Two of these, face to face, fill the head of an air gripper, guide its jaws sideways and hold the cylinder's flange down. Datum: foot plane z = 0, joint plane y = 0, centre x = 0.

- Flange below: flat, with a 9.2 mm hub 4 mm high.
- Pivot pins, 5 mm, along y at x ±11.5, z 21.2. They take 394 N of upward thrust from the pair.
- Jaw cheeks: y 5.85 to 8.75, turning 23° on the pins; their fork's roof is 13.5 mm from the pin.
- Housing: slot wall at y 11.1, with a 27.8 mm round bore cut into it. Total side play per jaw about 0.16 mm.
- Rod head: 13.5 × 7.2 × 7 mm, centred at z 19.7, moving 0.5 down and 3 up. Its 3 mm rollers at x ±3 reach y 8.9 and must stay in.
- Keep dirt out.
- 2,000 a year.

The jaws rub on this piece without grease, so it is acetal. Its hollow and ribs would be slow to mill, and 2,000 a year from one cavity carries a mould. A peg on one side and a socket on the other let two identical shells close on each other.

A core half and a side plate stand either side of the jaw cheek, joined by a web at the foot. The core's upper corners are 11.5 mm arcs about the pins, so the fork's roof clears them by 2 mm at any angle. Ribs of 1.2 mm run from the foot to the pin bosses. The cores press on the pins with 394 / (2 × 5 × 10.6) = 3.7 MPa.

Drafted walls can't set the side play. The plate's back and thrust lands carry 0.2 mm of stock and are milled to y 11.06 and 8.79, 0.04 mm from housing and jaw. The sole is milled and the pin holes reamed to 5.05 mm in the same setting.

The model, in CadQuery:

```python
"""Support shell."""

from math import radians, sqrt, tan
import cadquery as cq

SHOULDER_Z = 60
HEAD_SLOT_W = 22.2
HEAD_BORE_D = 27.8
EDGE_BREAK = 0.3
STROKE, OVERTRAVEL = 3, 0.5  # from parallel fingers to open, and on past parallel, so that the piston is free while it grips
PIVOT_X, PIVOT_Z = 11.5, 81.5
SIDE_PLAY = 0.04  # at each face between head cheek, plate and jaw
DRIVE_X = 3
JAW_W = 17.5
SHELL_Z, SHELL_TOP = SHOULDER_Z + 0.3, 93  # it stands on the guide flange, clear of the shoulder
SHELL_H, SHELL_PIVOT_Z = SHELL_TOP - SHELL_Z, PIVOT_Z - SHELL_Z
SHELL_PIVOTS = [(side * PIVOT_X, SHELL_PIVOT_Z) for side in (1, -1)]
DRAFT = 0.5
CORE_W, CORE_R = 46, 11.5
CORE_Y, PLATE_Y = 5.8, 8.9  # walls of the gap for a jaw cheek, at its foot
PLATE_W, PLATE_R = 37.5, 11.5
PLATE_BACK, LAND_Y = HEAD_SLOT_W / 2 - SIDE_PLAY, JAW_W / 2 + SIDE_PLAY
LAND_W, LAND_Z, LAND_TOP = 9, 10, 26  # thrust lands round the pivots, milled between these heights
SHELL_STOCK = 0.2  # on the moulding's back, lands and foot
MOULDED_BACK = PLATE_BACK + SHELL_STOCK
LENS_PLAY = 0.15
LENS_R = HEAD_BORE_D / 2 - LENS_PLAY
LENS_X = sqrt(LENS_R**2 - MOULDED_BACK**2)
PLATE_LEAD_IN = 0.5  # takes the plates into the head slot
SHELL_WALL, SHELL_RIB = 1.8, 1.2
HOLLOW_DEPTH = 3.8
BOSS_D, CORED_D, SHELL_PIN_D = 8.4, 4.5, 5.05
COLLAR_W, COLLAR_H, COLLAR_BORE = 13, 4, 9.5  # centres the shells on the guide flange's hub
WEB_W, WEB_T = 27, 2  # joins plate and core under the jaws; the milled sole is as wide
PIN_SLOT_W, PIN_SLOT_SPARE = 3.5, 0.4  # the drive pins pass clear
PEG_X, PEG_Z, PEG_L, PEG_BOSS_D = 16.5, 7, 3, 3
PEG_PRESS, SOCKET_D, SOCKET_DEPTH, SOCKET_BOSS_D = 0.1, 2.4, 3.5, 5
LENS_POCKETS = 3
MOULD_R = 0.5  # inside corners of the moulding
FOOTED = (True, False)


def across(y):
    """The plane at this y, with its x along X, its y along Z and its normal toward -Y."""
    return cq.Workplane("XZ", origin=(0, y, 0))


def arch(width, height, radius):
    """An outline that stands on its base, with both upper corners rounded."""
    return (
        cq.Sketch()
        .push([(0, height / 2)])
        .rect(width, height)
        .reset()
        .vertices(">Y")
        .fillet(radius)
        .reset()
    )


def cheek_gap(top, foot=0):
    """Section (y, z) of the drafted gap between core and plate, between two heights."""
    low, high = (z * tan(radians(DRAFT)) for z in (foot, top))
    return (CORE_Y - low, foot), (PLATE_Y + low, foot), (PLATE_Y + high, top), (CORE_Y - high, top)


def land_section():
    """Section (y, z) of a thrust land as moulded, drafted like the plate that it stands on."""
    face = LAND_Y - SHELL_STOCK
    return (face - LAND_TOP * tan(radians(DRAFT)), 0), (PLATE_Y, 0), (PLATE_Y + SHELL_WALL, LAND_TOP), (face, LAND_TOP)


def make_shell_moulding():
    pocket_pitch = (SHELL_H - SHELL_WALL) / LENS_POCKETS
    hollow = arch(CORE_W - 2 * SHELL_WALL, SHELL_H - 2 * SHELL_WALL, CORE_R - SHELL_WALL)
    sole_rise = CORE_Y * tan(radians(DRAFT))

    # Side plate, with the lens that fills the head's bore, and a lead-in along its foot
    beside_lens = (
        cq.Workplane()
        .moveTo(0, MOULDED_BACK)
        .rect(CORE_W, LENS_R, centered=FOOTED)
        .extrude(SHELL_H)
        .cut(cq.Workplane().circle(LENS_R).extrude(SHELL_H))
    )
    plate = (
        across(PLATE_Y)
        .placeSketch(arch(PLATE_W, SHELL_H, PLATE_R))
        .extrude(-LENS_R, taper=DRAFT)
        .cut(beside_lens)
        .copyWorkplane(across(MOULDED_BACK))
        .pushPoints([(0, SHELL_WALL + k * pocket_pitch) for k in range(LENS_POCKETS)])
        .rect(2 * LENS_R, pocket_pitch - SHELL_WALL, centered=FOOTED)
        .cutBlind(-LENS_R)
    )
    for x in (LENS_X, -LENS_X - PLATE_W):
        plate = plate.cut(
            cq.Workplane("YZ", origin=(x, MOULDED_BACK, 0))
            .polygon(4, 2 * (SHELL_STOCK + PLATE_LEAD_IN))
            .extrude(PLATE_W)
        )

    # Half of the core, hollow toward its twin
    core = (
        across(CORE_Y)
        .placeSketch(arch(CORE_W, SHELL_H, CORE_R))
        .extrude(CORE_Y, taper=DRAFT)
        .copyWorkplane(cq.Workplane("XZ", origin=(0, 0, SHELL_WALL)))
        .placeSketch(hollow)
        .cutBlind(-HOLLOW_DEPTH, taper=DRAFT)
    )

    # Ribs that carry the flanges' thrust up to the pivot bosses, collar, bosses
    core = (
        core.copyWorkplane(across(HOLLOW_DEPTH))
        .pushPoints([(x, SHELL_WALL / 2) for x, z in SHELL_PIVOTS])
        .rect(SHELL_RIB, SHELL_PIVOT_Z, centered=FOOTED)
        .pushPoints([(0, SHELL_WALL / 2)])
        .rect(COLLAR_W, COLLAR_H, centered=FOOTED)
        .extrude(HOLLOW_DEPTH, taper=DRAFT)
        .copyWorkplane(across(HOLLOW_DEPTH))
        .pushPoints(SHELL_PIVOTS)
        .circle(BOSS_D / 2)
        .pushPoints([(PEG_X, PEG_Z)])
        .circle(PEG_BOSS_D / 2)
        .pushPoints([(-PEG_X, PEG_Z)])
        .circle(SOCKET_BOSS_D / 2)
        .extrude(HOLLOW_DEPTH, taper=DRAFT)
        .edges(
            cq.selectors.BoxSelector(
                (-CORE_W, HOLLOW_DEPTH - 0.1, -SHELL_H),
                (CORE_W, HOLLOW_DEPTH + 0.1, 2 * SHELL_H),
                boundingbox=True,
            )
        )
        .fillet(MOULD_R)
    )

    # Gap for the jaw cheeks, and the web across its foot
    gap = cq.Workplane("YZ").polyline(cheek_gap(SHELL_H)).close().extrude(CORE_W / 2, both=True)
    root = (
        cq.Workplane("YZ")
        .polyline(cheek_gap(SHELL_H, WEB_T))
        .close()
        .extrude(CORE_W / 2, both=True)
        .edges("|X and <Z")
        .fillet(MOULD_R)
    )
    web = cq.Workplane("YZ").polyline(cheek_gap(2 * WEB_T)).close().extrude(WEB_W / 2, both=True).cut(root)
    shell = plate.union(core).cut(gap).union(web)

    # Thrust lands on the plate
    for x, z in SHELL_PIVOTS:
        shell = shell.union(
            cq.Workplane("YZ", origin=(x, 0, 0)).polyline(land_section()).close().extrude(LAND_W / 2, both=True)
        )

    # Stock on the sole, and the bore for the guide flange's hub
    sole = (
        cq.Workplane("YZ")
        .polyline([(0, sole_rise - SHELL_STOCK), (CORE_Y, -SHELL_STOCK), (PLATE_Y, -SHELL_STOCK), (PLATE_Y, SHELL_STOCK), (0, SHELL_STOCK)])
        .close()
        .extrude(WEB_W / 2, both=True)
    )
    shell = shell.union(sole).cut(cq.Workplane().cylinder(2 * (COLLAR_H + SHELL_WALL), COLLAR_BORE / 2))

    # Cored pivot holes, slots for the drive pins, peg and socket
    shell = (
        shell.copyWorkplane(across(0))
        .pushPoints(SHELL_PIVOTS)
        .circle(CORED_D / 2)
        .cutBlind(-LENS_R)
        .copyWorkplane(across(0))
        .pushPoints([(side * DRIVE_X, SHELL_PIVOT_Z - OVERTRAVEL / 2) for side in (1, -1)])
        .slot2D(STROKE + OVERTRAVEL + 2 * PIN_SLOT_SPARE + PIN_SLOT_W, PIN_SLOT_W, 90)
        .cutBlind(-CORE_Y)
        .copyWorkplane(across(0))
        .pushPoints([(-PEG_X, PEG_Z)])
        .cskHole(SOCKET_D, SOCKET_D + 2 * EDGE_BREAK, 90, SOCKET_DEPTH)
        .copyWorkplane(across(0))
        .pushPoints([(PEG_X, PEG_Z)])
        .circle((SOCKET_D + PEG_PRESS) / 2)
        .extrude(PEG_L)
    )

    # Lead-ins on the peg, and where the pivot pins enter the plate and the core
    for y, stock in ((0, 0), (MOULDED_BACK, SHELL_STOCK)):
        shell = (
            shell.edges("%CIRCLE")
            .filter(lambda rim: abs(rim.radius() - CORED_D / 2) < 0.01 and abs(rim.Center().y - y) < 0.01)
            .chamfer((SHELL_PIN_D - CORED_D) / 2 + stock + EDGE_BREAK)
        )
    return shell.faces("<Y").edges().chamfer(EDGE_BREAK)


moulding = make_shell_moulding()

# Milled: the back beside the lens, and the lands, which together set the jaws' side play
shell = (
    moulding.copyWorkplane(across(PLATE_BACK))
    .pushPoints([(side * (LENS_X + PLATE_W / 2), 0) for side in (1, -1)])
    .rect(PLATE_W, SHELL_H, centered=FOOTED)
    .cutBlind(-LENS_R)
    .copyWorkplane(across(LAND_Y))
    .pushPoints([(0, LAND_Z)])
    .rect(PLATE_W, SHELL_H, centered=FOOTED)
    .cutBlind(2 * SHELL_STOCK)
)

# Milled sole and reamed pivot holes, which together hold the flanges down
shell = (
    shell.copyWorkplane(cq.Workplane("XY"))
    .rect(CORE_W, 2 * LENS_R)
    .cutBlind(-2 * SHELL_STOCK)
    .copyWorkplane(across(0))
    .pushPoints(SHELL_PIVOTS)
    .circle(SHELL_PIN_D / 2)
    .cutBlind(-LENS_R)
)

result = shell
```
